We need the air piston for a small oil pump. It slides in a hard-anodised 30 mm bore and pushes a steel plunger with up to 565 N, at most four strokes a minute.

Take the piston's top face as datum, at rest against the upper stop. The lower stop is a flat boss, 21.5 mm across, 54 mm below; the stroke must be 35 mm. A return spring, 23.4 mm inside and 27 mm outside, bears on the piston 13 mm below the datum.

The plunger is 9.97 mm in diameter, and its flat end, 9 mm across, sits 11.5 mm below the datum. A 3 × 20 mm slotted spring pin holds it through a 3.4 mm cross hole, 4 mm from that end. The plunger must be free to find its own bore. The air seal is a lip seal, 24 × 30 × 4 mm. Quantity: 1,500 a year.

Acetal slides on the anodised bore without a separate guide ring, so one turned piece does both jobs. At 29.8 mm it has 0.2 mm of play.

The stops settle the length: 54 − 35 = 19 mm. The upper 13 mm guide the piston and carry the seal in a groove 24 mm in diameter and 4.5 mm wide. Below that a 21.5 mm boss centres the spring with about 1 mm round it, and its end meets the lower stop.

The plunger stands in a 10.3 mm pocket, 0.33 mm wider than itself, and can shift to suit its own bore. It pushes on the pocket's floor, not on the pin: 565 N on 63 mm² is 9 MPa, modest for acetal. The pin only pulls the plunger back. Its 3 mm hole grips the slotted pin, which stays inside the boss. Chamfers of 0.5 mm ease the piston into the bore.

The part in FreeCAD (millimetres):

```python
"""Piston."""

import FreeCAD as App
import Part
from FreeCAD import Vector

EDGE = 0.5
BORE = 30
PISTON_D, PISTON_H, PISTON_L = 29.8, 13, 19  # the acetal piston is its own guide ring
PISTON_GROOVE = (24, 4.5, 5.5)
PLUNGER_SEAT = 10.3
PLUNGER_Z = -11.5
PIN_D = 3
PIN_Z = -4
BOSS_D = 21.5


def make_ring(outside, inside, length):
    ring = Part.makeCylinder(outside / 2, length)
    return ring.cut(Part.makeCylinder(inside / 2, length))


groove_d, groove_w, groove_z = PISTON_GROOVE

piston = Part.makeCylinder(PISTON_D / 2, PISTON_H, Vector(0, 0, -PISTON_H))
piston = piston.makeChamfer(EDGE, [e for e in piston.Edges if isinstance(e.Curve, Part.Circle)])

boss = Part.makeCylinder(BOSS_D / 2, PISTON_L, Vector(0, 0, -PISTON_L))
boss = boss.makeChamfer(EDGE, [e for e in boss.Edges if e.BoundBox.ZMax < -PISTON_L + 0.01])
piston = piston.fuse(boss).removeSplitter()

groove = make_ring(BORE, groove_d, groove_w)
groove.translate(Vector(0, 0, -groove_z - groove_w))
seat = Part.makeCylinder(PLUNGER_SEAT / 2, PISTON_L, Vector(0, 0, PLUNGER_Z - PISTON_L))
pin = Part.makeCylinder(PIN_D / 2, BORE, Vector(-BORE / 2, 0, PLUNGER_Z + PIN_Z), Vector(1, 0, 0))
piston = piston.cut(groove).cut(seat).cut(pin)

result = piston.removeSplitter()
Part.show(result)
```
